A robot track's bed is covered with 2 mm sheet that a 100 kg fitter may stand on. Between the bed's middle member and its side beam the sheet would hang free from 51 to 365 mm off the centre line, which is too far, so something must hold it up about halfway. The support runs lengthwise between two cross members whose facing sides are 600 mm apart and 100 mm high, or only 16 mm high at the bed's two ends, and its top lies level with theirs. One foot puts 1 kN on it anywhere. It is welded in place and painted with the bed, indoors, and 1,440 are needed a year.

A rectangular S235 tube, 60 wide, 40 high and 3 mm thick, is sawn square to 600 mm and fills the gap between the cross members. Laid flat, it gives the sheet a broad support and cuts the free span from 314 mm to less than 135 on either side.

With 1 kN in the middle and the ends counted as free to turn, the moment is 1,000 × 600 / 4 = 150 N m. The section modulus is about 6,900 mm³, so the stress is 22 MPa and the sag 0.16 mm. The welded ends make it stiffer still.

Welding closes both ends, except at the bed's two ends, where the shallow end member leaves one partly open. A 6 mm hole in the middle of the lower wall lets the heated air out; it faces down, away from chips. The tube needs no other machining.

CAD program (CadQuery, mm):

```python
"""Deck bearer, drawn about its own middle, which lies 205 off the bed's centre line and 20 below the cross members' tops; y runs along the bed, z up."""

import cadquery as cq

BAY = 700
TUBE, TUBE_CORNER = 100, 1.5  # hot-finished to EN 10210, with a corner radius of so many walls
BEARER = (60, 40, 3)


def box_tube(width, height, wall, length):
    outer = cq.Workplane("XY").box(width, length, height).edges("|Y").fillet(TUBE_CORNER * wall)
    inner = (
        cq.Workplane("XY")
        .box(width - 2 * wall, length, height - 2 * wall)
        .edges("|Y")
        .fillet((TUBE_CORNER - 1) * wall)
    )
    return outer.cut(inner)


def vent(height, wall):
    return cq.Workplane("XY", origin=(0, 0, -height / 2)).circle(6 / 2).extrude(wall)


def bay_tube(width, height, wall):
    return box_tube(width, height, wall, BAY - TUBE).cut(vent(height, wall))


result = bay_tube(*BEARER)
```
